This deck closes the top of a servo's metal tube, 37.6 x 17.6 mm inside and 40 x 20 outside, between the gears and the motor. Four 2 mm screws pass at 35 x 15 mm about its middle. Heights are from the tube's end; X runs from the output axis along the centre line, with the tube's middle at 10. The gear housing joins at 2.7 mm, on a silicone gasket 0.55 mm wide and 1.14 high. The output gear turns on the deck in a 5.08 mm socket, from 2.35 to 6.7 mm up, with up to 104 N sideways; its wheel is 17 mm across, from 4.05 up. Two 1.5 mm gear pins stand at X 10.8 and 19.8, their feet at -1.5 and 3.5. The first pin's gear, 15.6 mm across, rests at 0.25; the second's rests at 5.3, has a 7.5 mm bore below that, and its wheel is 15.1 mm across, from 1.6 to 3.6 up. The motor (15.5 mm can, 5 mm boss, two 1.6 mm holes 10.4 apart) seats at -1.3 under X 19.8, its pinion reaching 2.2. A 10.5 mm square potentiometer, 4.5 mm thick with a 4.5 mm collar 0.8 high, seats at -1.8 under the output, its 3 mm shaft passing up; a flanged 2 x 5 mm tapping screw beside it clamps it. Splashes; 100,000 a year.

The lower seats of the output and both pins, and the motor's seat, are in one piece, injection moulded in PBT-GF30, which stays true to size when damp.

The output runs on a hollow post, 5 mm across at its top, with the potentiometer's shaft inside. At its foot 104 N x 3.5 mm bends it to about 34 MPa.

The second pin stands right above the motor's pinion, so a 6.9 mm hood bridges the pinion and holds the pin in a hole 1.8 mm deep. The hood clears the gear's bore by 0.3 mm a side, and a window lets the first gear reach the pinion. That gear lies in a 16 mm well.

Below, two pegs enter the motor's face against its torque, and a cradle reaches 8 mm down the can. A closed ring would be 18.1 mm across in a 17.6 mm tube, so the cradle is three shells with gaps at the sides. Three ribs keep the potentiometer from turning. A groove of 0.3 mm holds sealant on the tube's end.

The part in CadQuery (millimetres):

```python
"""Gear deck. Z = 0 lies 21.3 mm below the tube's end, and X = 0 is the tube's middle, 10 mm from the output axis.
The sleeve is the tube, and the top case is the gear housing."""

from math import radians, tan
import cadquery as cq

CASE_L, CASE_W, CASE_R = 40, 20, 1
DECK_Z = 21.3
TOP_Z = 24
DRAFT = 0.6
WALL = 1.3
LEAD_IN = 0.3
SLIP = 0.05  # on the diameter of a pilot
OUTPUT_X = -10
MESH_1 = (0.3, 9, 51, 0.45, 20, 0, 0.24)  # motor to gear 1
MESH_4 = (0.6, 9, 27, 0.25, 25, 0.1, 0)  # gear 3 to the output
MIDDLE_X = OUTPUT_X + MESH_4[0] * (MESH_4[1] + MESH_4[2]) / 2
MOTOR_X = MIDDLE_X + MESH_1[0] * (MESH_1[1] + MESH_1[2]) / 2
WHEEL_GAP = 0.45
WHEEL_ROOM_D = 16
PIN_TOP_Z = 34.8
MIDDLE_PIN_L = 15
END_PIN_L = 10
PIN_HOLE = 1.51
PIN_BOSS_D = 3.4
GEAR_1_Z = 21.55
GEAR_1_FACE = 0.9
GEAR_2_FACE = 2
GEAR_2_Z = GEAR_1_Z + GEAR_1_FACE + WHEEL_GAP
OUTPUT_Z = GEAR_2_Z + GEAR_2_FACE + WHEEL_GAP
SCREW_X = 35
SCREW_Y = 15
SCREW_HOLE = 2.2
SCREW_PILOT = 1.6
SCREW_BOSS_D = 3.8
GASKET_INSET = 0.95
GASKET_R = 0.9
LAND, REBATE_H = 0.55, 0.42  # each side of a joint has half of the gasket's room
LIP_T, LIP_H, LIP_PLAY, LIP_GAP = 0.8, 1.8, 0.05, 5.1  # LIP_GAP: left free at each corner
RIM_W = WALL + LIP_PLAY + LIP_T
SLEEVE_WALL = 1.2
SPIGOT_H, BOND_LINE = 1.2, 0.1
SEALANT_H = 0.3  # groove for a bead of elastic sealant, all round the upper end of the sleeve
DECK_T = 1
POST_D, POST_BORE, POST_Z = 5, 3.2, 28  # lower journal of the output
DECK_RIB_W, DECK_RIB_H = 1, 0.8
TALL_LIP_X = -5.5  # ahead of this the lips stay under the output gear
HOOD_D, HOOD_ROOM_Z, HOOD_Z = 6.9, 23.8, 26.6  # bridges the motor pinion
HOOD_FLAT, HOOD_WINDOW = 1.5, 0.75  # from the motor axis toward gear 1
MOTOR_PAD_L = 13
MOTOR_PAD_W = 8
PEG_D = 1.5
PEG_Y = 5.2
PEG_L = 1
CRADLE_T, CRADLE_Z, CRADLE_GAP, CRADLE_DRAFT = 1.25, 12, 6, 1  # three shells round the motor's can
POT_SEAT_D, POT_RIB_L, POT_RIB_H, POT_PLAY = 7, 5, 2, 0.05
MOTOR_D = 15.5
MOTOR_Z = 20
MOTOR_BOSS_D = 5
POT_W, POT_H, POT_Z, POT_COLLAR_D, POT_COLLAR_H = 10.5, 4.5, 19.5, 4.5, 0.8
POT_SCREW_X = -2.8
POT_CLAMP_GAP, POT_PILOT_L = 0.15, 5.5  # the flange bears on the potentiometer before it reaches its boss


def level(z, x=0):
    return cq.Workplane("XY", origin=(x, 0, z))


def underside(x):
    """A workplane on the deck's lower face that looks down."""
    return cq.Workplane(cq.Plane((x, 0, DECK_Z), (1, 0, 0), (0, 0, -1)))


def cone(x, z, bottom_r, top_r, height):
    return cq.Workplane(obj=cq.Solid.makeCone(bottom_r, top_r, height, pnt=cq.Vector(x, 0, z)))


def lean(height):
    """What the draft adds to a radius over this height."""
    return height * tan(radians(DRAFT))


def case_block(z, height, inset=0, radius=CASE_R):
    return level(z).rect(CASE_L - 2 * inset, CASE_W - 2 * inset).extrude(height).edges("|Z").fillet(radius)


def rebate_block(z, height):
    return case_block(z, height, LAND, GASKET_R + GASKET_INSET - LAND)


def room_block(z, height, inset, boss_d=SCREW_BOSS_D):
    """The inside of a case layer, with a screw boss blended into each corner."""
    bosses = (
        level(z)
        .rarray(CASE_L, CASE_W, 2, 2)
        .rect(CASE_L - SCREW_X + boss_d, CASE_W - SCREW_Y + boss_d)
        .extrude(height)
        .edges("|Z")
        .fillet(boss_d / 2)
    )
    return level(z).rect(CASE_L - 2 * inset, CASE_W - 2 * inset).extrude(height).cut(bosses)


def sealant_groove():
    """Lies over the inner half of the sleeve's end, and runs on round the screws in the corners."""
    return rebate_block(DECK_Z, SEALANT_H).cut(room_block(DECK_Z, SEALANT_H, SLEEVE_WALL + BOND_LINE))


def lips(inset, height):
    """Four locating lips that stand on z = 0, each with a lead-in; the corners stay free for the screws."""
    part = cq.Workplane("XY")
    for plane, across, along in (("YZ", CASE_W, CASE_L), ("XZ", CASE_L, CASE_W)):
        outer, inner = across / 2 - inset, across / 2 - RIM_W
        profile = [(inner, 0), (outer, 0), (outer, height - LEAD_IN), (outer - LEAD_IN, height), (inner, height)]
        for side in (-1, 1):
            lip = cq.Workplane(plane).polyline([(side * x, y) for x, y in profile]).close()
            part = part.union(lip.extrude(along / 2 - LIP_GAP, both=True))
    return part


def motor_cradle():
    """Hangs from the deck over half of the can. In its side gaps, heat-conducting adhesive bridges the can to the sleeve."""
    bore, outside, height = MOTOR_D / 2 + SLIP, MOTOR_D / 2 + SLIP + CRADLE_T, DECK_Z - CRADLE_Z
    spread = height * tan(radians(CRADLE_DRAFT))
    plane = underside(MOTOR_X)
    return (
        cone(MOTOR_X, CRADLE_Z, outside - spread, outside, height)
        .cut(cone(MOTOR_X, CRADLE_Z, bore + spread, bore, height))
        .cut(plane.rect(CRADLE_GAP, CASE_W).extrude(height, taper=-CRADLE_DRAFT))
        .cut(plane.center(CASE_W / 2, 0).rect(CASE_W, CRADLE_GAP).extrude(height, taper=-CRADLE_DRAFT))
        .cut(cone(MOTOR_X, CRADLE_Z, bore + spread + LEAD_IN, bore + spread - LEAD_IN, 4 * LEAD_IN))
    )


def pinion_room():
    """The pilot for the motor's boss, which runs on up into the hood, with the window through which gear 1 reaches the pinion."""
    height = HOOD_ROOM_Z - MOTOR_Z
    window = level(MOTOR_Z, MOTOR_X - HOOD_FLAT - SLIP).box(
        HOOD_FLAT + SLIP - HOOD_WINDOW, HOOD_D, height, centered=(False, True, False)
    )
    return level(MOTOR_Z, MOTOR_X).circle((MOTOR_BOSS_D + SLIP) / 2).extrude(height).union(window)


floor_z, lip_z = DECK_Z + DECK_T, TOP_Z - REBATE_H
pot_side = POT_W + 2 * POT_PLAY
low_lips = lips(WALL + LIP_PLAY, OUTPUT_Z - WHEEL_GAP - lip_z)
tall_lips = lips(WALL + LIP_PLAY, LIP_H).intersect(
    level(0, TALL_LIP_X).box(CASE_L, CASE_W, LIP_H, centered=(False, True, False))
)

# Tray, with the lips for the top case, and the spigots and the sealant's groove for the sleeve
deck = (
    case_block(DECK_Z, TOP_Z - DECK_Z)
    .cut(room_block(floor_z, TOP_Z - floor_z, RIM_W))
    .cut(rebate_block(lip_z, REBATE_H))
    .union(low_lips.union(tall_lips).translate((0, 0, lip_z)))
    .cut(sealant_groove())
    .union(lips(SLEEVE_WALL + BOND_LINE, SPIGOT_H).rotate((0, 0, 0), (1, 0, 0), 180).translate((0, 0, DECK_Z)))
)

# Well for gear 1, and room for gear 2
well = (
    underside(MIDDLE_X)
    .circle(WHEEL_ROOM_D / 2 + DECK_T)
    .extrude(DECK_T)
    .intersect(underside(MIDDLE_X).rect(CASE_L, CASE_W - 2 * (SLEEVE_WALL + BOND_LINE + LEAD_IN)).extrude(DECK_T))
)
deck = deck.union(well)
for x, z in ((MIDDLE_X, DECK_Z), (MOTOR_X, floor_z)):
    deck = deck.cut(level(z, x).circle(WHEEL_ROOM_D / 2).extrude(HOOD_Z - DECK_Z))

# Post that carries the output gear, braced by a cross rib
post = (
    cone(OUTPUT_X, floor_z, POST_D / 2 + lean(POST_Z - floor_z), POST_D / 2, POST_Z - floor_z)
    .faces(">Z")
    .edges()
    .chamfer(LEAD_IN)
)
deck = deck.union(post).union(level(floor_z, OUTPUT_X).rect(DECK_RIB_W, CASE_W - 2 * RIM_W).extrude(DECK_RIB_H))

# Thrust face of gear 1, and the hood over the motor pinion
deck = deck.union(level(DECK_Z, MIDDLE_X).circle(PIN_BOSS_D / 2).extrude(GEAR_1_Z - DECK_Z))
hood_h = HOOD_Z - floor_z
hood = cone(MOTOR_X, floor_z, HOOD_D / 2, HOOD_D / 2 - lean(hood_h), hood_h).intersect(
    level(floor_z, MOTOR_X - HOOD_FLAT + HOOD_D).rect(2 * HOOD_D, 2 * HOOD_D).extrude(hood_h, taper=DRAFT)
)
deck = deck.union(hood)

# Underside: the motor's pad, pegs and cradle, and the boss of the middle pin
pegs = (
    level(MOTOR_Z, MOTOR_X)
    .pushPoints([(0, PEG_Y), (0, -PEG_Y)])
    .circle(PEG_D / 2)
    .extrude(-PEG_L)
    .faces("<Z")
    .edges()
    .chamfer(LEAD_IN)
)
pin_boss_h = DECK_Z - (PIN_TOP_Z - MIDDLE_PIN_L - DECK_T)
pin_boss = (
    underside(MIDDLE_X)
    .circle(PIN_BOSS_D / 2)
    .extrude(pin_boss_h)
    .cut(underside(MOTOR_X).circle((MOTOR_D + CRADLE_T) / 2).extrude(pin_boss_h))
)
deck = (
    deck.union(underside(MOTOR_X).slot2D(MOTOR_PAD_L, MOTOR_PAD_W, 90).extrude(DECK_Z - MOTOR_Z))
    .union(pegs)
    .union(pin_boss)
    .union(motor_cradle())
)

# Seat of the potentiometer, three ribs against turning, and its screw boss
seat = underside(OUTPUT_X)
pot_ribs = (
    seat.polarArray((pot_side + DECK_RIB_W) / 2, 90, 180, 3)
    .rect(DECK_RIB_W, POT_RIB_L)
    .extrude(DECK_Z - POT_Z + POT_RIB_H, taper=DRAFT)
)
pot_boss_h = DECK_Z - POT_Z + POT_H - POT_CLAMP_GAP
deck = (
    deck.union(seat.circle(POT_SEAT_D / 2).extrude(DECK_Z - POT_Z))
    .union(seat.rect(pot_side + DECK_RIB_W, DECK_RIB_W).extrude(DECK_Z - POT_Z))
    .union(seat.rect(DECK_RIB_W, pot_side + DECK_RIB_W).extrude(DECK_Z - POT_Z))
    .union(pot_ribs)
    .union(cone(POT_SCREW_X, DECK_Z - pot_boss_h, SCREW_BOSS_D / 2 - lean(pot_boss_h), SCREW_BOSS_D / 2, pot_boss_h))
)

# Rooms and holes
deck = (
    deck.cut(pinion_room())
    .cut(level(POT_Z, OUTPUT_X).circle((POT_COLLAR_D + POT_PLAY) / 2).extrude(POT_COLLAR_H + POT_PLAY))
    .cut(cone(OUTPUT_X, POT_Z, POST_BORE / 2 + lean(POST_Z - POT_Z), POST_BORE / 2, POST_Z - POT_Z))
)
for x, top, length in ((MIDDLE_X, GEAR_1_Z, MIDDLE_PIN_L), (MOTOR_X, HOOD_Z, END_PIN_L)):
    deck = deck.cut(level(top, x).circle(PIN_HOLE / 2).extrude(-(top - PIN_TOP_Z + length)))
    deck = deck.cut(cone(x, top - LEAD_IN, PIN_HOLE / 2, PIN_HOLE / 2 + LEAD_IN / 3, LEAD_IN))
deck = deck.cut(level(POT_Z - POT_H, POT_SCREW_X).circle(SCREW_PILOT / 2).extrude(POT_PILOT_L))
deck = deck.cut(level(DECK_Z).rarray(SCREW_X, SCREW_Y, 2, 2).circle(SCREW_HOLE / 2).extrude(TOP_Z - DECK_Z))

result = deck
```
